Mains and 390 V parts on a circuit board 67 mm wide must be kept from the earthed metal case around them, and this piece is the barrier below and beside the board. From the case's front lower left corner, the inner walls lie at x 0.8 and 72.7, the floor at z 0.8 and the cover's underside at z 38.9; the board, 1.6 mm thick with its underside at z 8, runs from y 31 to 182, and on to 196 as a card edge 65 mm wide. It is held on posts 4.2 mm across at x 7.5 and 66, y 35.5 and 177, and at 15, 103.5. Wires 1.2 mm thick run along the right wall and come in to the board between y 151 and 171, screw tips reach to x 4 at y 39 and 172, z 35, and a latch strip 15.2 high at z 18.9 swings in from the right wall at the front: it bends from y 46.5 and reaches in to x 70.3 at y 30.5. The cover hooks under two lips on the right wall, whose edges lie at x 71.2. Its flanges, 0.8 mm thick, hang inside the walls: the right one reaches down to z 35 and in to x 71.6, the left one to z 29.6 and x 2.5. Air inside reaches about 70 °C.

A single sheet of flame-retardant polycarbonate film, 0.25 mm thick, is cut with a steel-rule die and folded warm into a trough. It needs no fastening: the posts come up through its floor, and the board traps it.

The trough is 68 mm wide outside. That leaves the board 0.25 mm on each side, and nearly 2 mm between film and the case's walls, enough for the 1.2 mm wires on the right. The foot of the cover's left flange comes within 0.3 mm of the film. Its left wall rises to z 37.8, about 1 mm short of the cover, its right one to z 34.5, and it runs from y 30.5 to 182.5, just past the board's front end and the shoulders of its card edge.

The right wall is lower because the cover is hooked in on that side. Only 0.45 mm lies between the film and the lips, so the cover's 0.8 mm flange comes down right above the film or inside it. A wall as high as the left one would reach 2.8 mm above the flange's foot. The film could crumple, or end up behind the flange with earthed metal on the board's side. At z 34.5 the wall ends 0.5 mm below the flange. The mains and 390 V parts beside the gap above it stay over 5 mm from the flange.

Openings are kept to what must pass. The floor has five 4.6 mm holes for the posts. The left wall has two notches 6 mm wide for the screw tips. The right wall has a notch 20 mm long for the wires, starting 4 mm above the board, and is cut back at the front beside the latch.

The part in FreeCAD (millimetres):

```python
"""Liner. Insulating film round the board."""

import FreeCAD as App
import Part
from FreeCAD import Vector

W, L, H = 73.5, 185, 40
T = 0.8  # galvanised sheet
SIDE_SCREWS, SIDE_SCREW_Z = (39, 172), 35  # in the left wall
LATCH_Z = 18.9
WINDOW_H = 16.4
BOARD_Z = 8
BOARD_T = 1.6
BOARD_TOP = BOARD_Z + BOARD_T
BOARD_SCREWS = [*[(x, y) for x in (7.5, W - 7.5) for y in (35.5, 177)], (15, 103.5)]  # the last at mid-span
POST_D = 4.2  # diameter of the posts that carry the board
LINER_T, LINER_W, LINER_H, LINER_FRONT = 0.25, 68, 37.8, 30.5
RIGHT_H = 34.5  # the right wall ends 0.5 below the cover's flange, which is hooked in above it
WAY_END = (151, 171)


def block(xs, ys, zs):
    """A box between two values on each axis."""
    size = [abs(b - a) for a, b in (xs, ys, zs)]
    return Part.makeBox(*size, Vector(min(xs), min(ys), min(zs)))


def round_bottom(box, radius):
    """Fillet the two bottom edges that run along Y."""
    bottom = box.BoundBox.ZMin + 0.01
    edges = [e for e in box.Edges if e.BoundBox.ZMax < bottom and e.BoundBox.YLength > 1]
    return box.makeFillet(radius, edges)


def about(middle, size):
    return middle - size / 2, middle + size / 2


t = LINER_T
x0, x1 = about(W / 2, LINER_W)
ys = (LINER_FRONT, L - 2.5)

outside = round_bottom(block((x0, x1), ys, (T, LINER_H)), 3 * t)
inside = round_bottom(block((x0 + t, x1 - t), ys, (T + t, H)), 2 * t)
liner = outside.cut(inside)
liner = liner.cut(block((x1 - 1, W), (0, LINER_FRONT + 8), about(LATCH_Z, WINDOW_H + 1)))  # room for the latch to swing
liner = liner.cut(block((x1 - 1, W), WAY_END, (BOARD_TOP + 4, H)))
liner = liner.cut(block((x1 - 1, W), ys, (RIGHT_H, H)))  # room for the cover's flange
for y in SIDE_SCREWS:
    liner = liner.cut(block((0, x0 + 1), about(y, 6), (SIDE_SCREW_Z - 3, H)))

holes = [Part.makeCylinder(POST_D / 2 + 0.2, 1, Vector(x, y, T)) for x, y in BOARD_SCREWS]
result = liner.cut(holes)
Part.show(result)
```
